Design the right-hand end cap of a survey drone's wing, 100 a year. It finishes the wing outside its formed plastic skins and holds the navigation light.

The datum is the leading edge where the skins end; there the chord is 242 mm and the skins are 0.6 thick. The section stands 22 above the chord plane and 12 below it, both 77 back. The foam inside the skins stops 35.5 inboard. A 20 mm spar tube ends 3 mm inboard of that plane, 66 back and 6.5 above the chord plane. One 2.9 mm screw comes through the upper skin 18 inboard and 181 back. The light's lens fills the leading edge: it is 52 wide, centred 33 outboard, with a half-round rear end reaching 40 back. Its 8 mm lamp enters from behind, 3 above the chord plane. The cap may reach 180 outboard and rise 50. Air load is about 20 N at the 3.8 g limit. Expect rain, sun and knocks from handling.

The form curves both ways, has a socket inside and is needed 100 times a year, so I sinter it in PA12 and paint it. It is hollow with a wall of about 1 mm, and solid along its thin trailing edge and at the outermost end, which meets the ground and door frames first.

The cap runs 160 mm outboard. Its leading edge sweeps back to a narrow end and the section curls up by 36 mm. A tongue 35 mm long plugs into the skins. It covers only 20 to 82% of the chord, where there is depth for a hollow section. Inside it a 20.3 mm sleeve slips over the spar's last 32 mm, so the tube, and not the thin skin alone, takes the 20 N.

Under the screw a small block stays solid with a 2.3 mm pilot hole. One screw is enough, because sleeve and tongue already stop the cap from turning. The lens seat has 0.08 mm of clearance for glue, and 2 mm of wall is left round it to bond to.

The part in build123d (millimetres):

```python
"""Right wing tip, drawn as the left one and mirrored.

x runs from the aircraft's middle, y aft, z up from the chord plane.
The leading edge where the skins end lies at x = -2015, y = 33.75, z = 0.
"""

import math
from collections import namedtuple
from functools import cache
from build123d import *

HALF_SPAN = 2175
TIP_X = 2015
Panel = namedtuple("Panel", "lead trail crown belly hinge start end horn")
WING = Panel((-67, 0.05), (421, -0.072), 0.09, 0.05, 0.75, 1250, 1950, 1490)  # section and aileron
CREST = 0.32  # where a section is thickest
SKIN = 0.6
SEAM, BOND = 0.08, 0.12  # half a glue line between two rims; glue line under a skin
TIP_ROWS = ((2040, 38, 274, 0), (2065, 49, 274, 0), (2090, 69, 275, 2), (2112, 96, 278, 6), (2132, 131, 283, 12), (2150, 178, 289, 20), (2164, 232, 295, 28), (HALF_SPAN, 286, 300, 36))
TONGUE, TIP_WALL = 35, 1  # how far the tip reaches into the skins, and its wall
TIP_SCREW = (1997, 215)
LIGHT_AT, LIGHT_R, LIGHT_Z = (2048, 48), 26, 3
MAIN_AT = (100, 6.5)
OUTER_SPAR_D = 20


def mix(a, b, part):
    return a + (b - a) * part


def spline(points, ways=None):
    return Edge.make_spline([Vector(p) for p in points], ways, parameters=list(range(len(points))), scale=False)


def outline(*runs, patches=1):
    """A closed wire: a spline through each run of points, in so many lengths, and straight lines from run to run."""
    edges = []
    for run, following in zip(runs, runs[1:] + runs[:1]):
        if len(run) > 1:
            curve, step = spline(run).geom_adaptor(), (len(run) - 1) // patches
            ways = [Vector(curve.DN(k, 1)) for k in range(len(run))]
            edges += [spline(run[k:k + step + 1], [ways[k], ways[k + step]]) for k in range(0, len(run) - 1, step)]
        if (Vector(run[-1]) - Vector(following[0])).length > 1e-6:
            edges.append(Edge.make_line(run[-1], following[0]))
    return Wire(edges)


def slab(x, y, z):
    return Solid.make_box(x[1] - x[0], y[1] - y[0], z[1] - z[0], Plane((x[0], y[0], z[0])))


def chord_y(panel, x, part):
    return mix(panel.lead[0] + panel.lead[1] * x, panel.trail[0] + panel.trail[1] * x, part)


def nose_curve(run, bluntness):
    """Height from 1 at the crest (run 0) to 0 at a round front edge (-1) or a creased rear one (1)."""
    square = max(1 - run * run, 0)
    return mix(square, math.sqrt(square) if run < 0 else (math.sqrt(square + 0.04) - 0.2) / (math.sqrt(1.04) - 0.2), bluntness)


def foil_curve(run):
    """The same for a wing section: run is -1 at the leading edge and 1 at the trailing edge."""
    return nose_curve(run, 0.9) if run < 0 else 1 - (math.hypot(run, 0.5) - 0.5) / (math.hypot(1, 0.5) - 0.5)


def crest_run(part):
    return (part - CREST) / (CREST if part < CREST else 1 - CREST)


def foil_height(panel, x, side):
    return (chord_y(panel, x, 1) - chord_y(panel, x, 0)) * (panel.crown if side > 0 else panel.belly)


def foil_point(panel, x, part, side, depth=0.0):
    """A point of the upper (side 1) or lower (-1) surface at that part of the chord, depth under the paint."""
    def at(s):
        return Vector(x, chord_y(panel, x, s), side * (SEAM + SKIN * s + foil_height(panel, x, side) * foil_curve(crest_run(s))))
    aft = (at(part + 1e-7) - at(part)).normalized()
    return at(part) + Vector(0, aft.Z, -aft.Y) * (side * depth)


def foil_spot(panel, x, y, side, depth=0.0):
    """The plane that touches the surface at x, y; its normal points outward."""
    part = (y - chord_y(panel, x, 0)) / (chord_y(panel, x, 1) - chord_y(panel, x, 0))
    here, aft, outboard = (foil_point(panel, x + dx, part + ds, side, depth) for dx, ds in ((0, 0), (0, 1e-4), (1, 0)))
    return Plane(here, x_dir=outboard - here, z_dir=(outboard - here).cross(aft - here) * side)


def foil_run(panel, x, side, depth=0.0, front=0.0, back=1.0):
    return [foil_point(panel, x, mix(math.sqrt(front), math.sqrt(back), k / 20) ** 2, side, depth) for k in range(21)]


def foil_section(panel, x, depth=0.0, front=0.0, back=1.0):
    return outline(foil_run(panel, x, 1, depth, front, back), foil_run(panel, x, -1, depth, front, back)[::-1])


def tip_section(x, lead, trail, rise, depth=0.0):
    """Where the tip curls up, a section cuts its wall aslant."""
    panel, slant = WING._replace(lead=(lead, 0), trail=(trail, 0)), 1 + rise / TIP_ROWS[-1][3]
    return foil_section(panel, x, depth * slant, *((0.04, 0.9) if depth else (0, 1))).moved(Pos(0, 0, rise))


@cache
def tip_body(depth=0.0):
    x = TIP_X + (-1 if depth else SEAM)
    rows = [(x, chord_y(WING, x, 0), chord_y(WING, x, 1), 0), *(TIP_ROWS[:6] if depth else TIP_ROWS)]
    return Solid.make_loft([tip_section(*row, depth) for row in rows])


CUT = Mode.SUBTRACT


def boss(d, z0, z1, at=((0, 0),), mode=Mode.ADD):
    """A round boss from z0 to z1 at each of the places."""
    places = [p if isinstance(p, Location) else Pos(*p) for p in at]
    with Locations(*[p * Pos(0, 0, (z0 + z1) / 2) for p in places]):
        Cylinder(d / 2, z1 - z0, mode=mode)


def bore(d, z0, z1, at=((0, 0),)):
    boss(d, z0, z1, at, CUT)


def wide(size):
    return -size / 2, size / 2


ALONG_X, ALONG_Y = Rot(0, 90, 0), Rot(-90, 0, 0)


def tongue_sleeve(panel, x, reach, front, back):
    """The plug that goes into a panel's open end, and the room in it."""
    start = -reach * (3 / TONGUE)
    plug = Solid.extrude(Face(foil_section(panel, x, SKIN + BOND, front, back)).moved(Pos(start)), reach - start)
    room = Solid.extrude(Face(foil_section(panel, x, SKIN + BOND + TIP_WALL, front + 0.01, back - 0.02)).moved(Pos(start * 2)), reach - start * 3)
    return plug, room


def light_seat(grow=0.0):
    with BuildSketch() as seat:
        with Locations((LIGHT_AT[0], LIGHT_AT[1] - 20)):
            SlotCenterToCenter(40, 2 * (LIGHT_R + grow), rotation=90)
    return Solid.extrude(seat.face().moved(Pos(0, 0, -30)), (0, 0, 60))


LAMP = Pos(LIGHT_AT[0], LIGHT_AT[1] + LIGHT_R, LIGHT_Z) * ALONG_Y


@cache
def make_left_wing_tip():
    plug, room = tongue_sleeve(WING, TIP_X, Vector(-TONGUE, 0, 0), 0.2, 0.82)
    spar_seat = Solid.make_cylinder(OUTER_SPAR_D / 2 + 1.5, 56, Plane.YZ.shift_origin((0, *MAIN_AT)).offset(TIP_X - 50))
    spar_web = slab((TIP_X - 50, TIP_X + 6), (MAIN_AT[0] - 3, MAIN_AT[0] + 3), wide(80))
    screw_seat = slab((TIP_SCREW[0] - 4, TIP_SCREW[0] + 4), (TIP_SCREW[1] - 5, TIP_SCREW[1] + 4), wide(80))
    with BuildPart() as tip:
        add(tip_body())
        add(tip_body(TIP_WALL).cut(light_seat(2)), mode=CUT)
        add(plug.cut(room.cut(spar_seat, spar_web, screw_seat)))
        add(light_seat(SEAM), mode=CUT)
        bore(OUTER_SPAR_D + 0.3, TIP_X - 50, TIP_X + 4, [Pos(0, *MAIN_AT) * ALONG_X])
        bore(2.3, -11, 0, [foil_spot(WING, *TIP_SCREW, 1).location])
        bore(8.4, -2, 4, [LAMP])
    return tip.part


result = mirror(make_left_wing_tip(), Plane.YZ)
```
